This is the turning table of a monochromator, 800 a year. It carries the grating and two filters through -2 to 34°.

Zero is the shaft's shoulder, on the axis. An 8 mm shaft comes from below and ends in an M6 x 7 thread. The slits lie 100 mm out, the exit 69° clockwise from the entrance.
- Grating: 25 x 25 mm, 6 mm thick; face on the axis, lower edge 8 mm up, facing midway between the slits at 0°.
- Drive: a 3 mm pin 32 mm out, 90° clockwise from the entrance at 0°. A 7 mm flat-ended rod, centred 8.5 mm up and 29.5 mm from the axis, square to the pin's radius at 0°, pushes it anticlockwise with 60 N at most. A spring pulls the pin 4 mm below zero.
- Filters: 1 x 25 mm, 14 mm (blue) and 17.5 mm (red) wide. Blue covers the exit beam from 10.6°, red from 19.3 to 29°.
- Walls: 93.5 mm out.

Stray light must be absorbed.

Grating, pin and filters must keep their angles to one another, so one milled piece carries all three. Aluminium 6061 machines cleanly and takes a black anodised coat against stray light.

The table is 8 mm thick with a 17 mm hub radius, which holds the grating's corners. A wall 6 mm thick rises 6 mm above the table behind the grating and sets its angle while the cement hardens.

The arm points at the pin's place and runs on to 89 mm. There the beam is only about 2 mm wide, so the filters change over quickly. Their outer corners reach 91.7 mm, 1.8 mm inside the walls. The joint between them is 3.5 mm off the arm's centre line, where the beam passes at about 19°.

Round the pin the arm is milled down to 4 mm, so the rod passes 1 mm above it. The pin presses into a 2.98 mm hole.

The part in CadQuery (millimetres):

```python
"""Grating table. Its arm is the sine bar, and swings the order filters past the exit slit as the grating turns."""

import cadquery as cq

DEVIATION = 69
ARM_L = 89
ARM_W = 12
ARM_HEAD = 8
ARM_ANGLE = -90
TABLE_R = 17
TABLE_T = 8
FILTER_EDGES = (-14, 3.5, 17.5)  # the blue filter covers the whole beam from 10.6 degrees, the red one from 19.3
GRATING_TURN = -DEVIATION / 2 - ARM_ANGLE
SINE_BAR = 32
SINE_STEP = (24, 39)
DOWEL_SEAT = 2.98


def block(x0, x1, y0, y1, z0, z1):
    return cq.Workplane("XY", origin=(x0, y0, z0)).box(x1 - x0, y1 - y0, z1 - z0, centered=False)


table = (
    cq.Workplane("XY")
    .circle(TABLE_R)
    .extrude(TABLE_T)
    .union(block(0, ARM_L, -ARM_W / 2, ARM_W / 2, 0, TABLE_T))
    .union(block(ARM_L - ARM_HEAD, ARM_L, FILTER_EDGES[0], FILTER_EDGES[2], 0, TABLE_T))
    .edges("|Z")
    .filter(lambda e: e.Center().x < ARM_L - 1 and abs(abs(e.Center().y) - ARM_W / 2) < 0.01)
    .fillet(7)
    .cut(block(*SINE_STEP, -ARM_W, ARM_W, TABLE_T / 2, TABLE_T))
)

grating_seat = (
    block(-12, -6, -10, 10, 0, TABLE_T + 6)
    .edges("|Z")
    .fillet(1)
    .rotate((0, 0, 0), (0, 0, 1), GRATING_TURN)
)

holes = (
    cq.Workplane("XY")
    .circle(6 / 2)
    .moveTo(SINE_BAR, 0)
    .circle(DOWEL_SEAT / 2)
    .extrude(TABLE_T)
)

result = table.union(grating_seat).cut(holes)
```
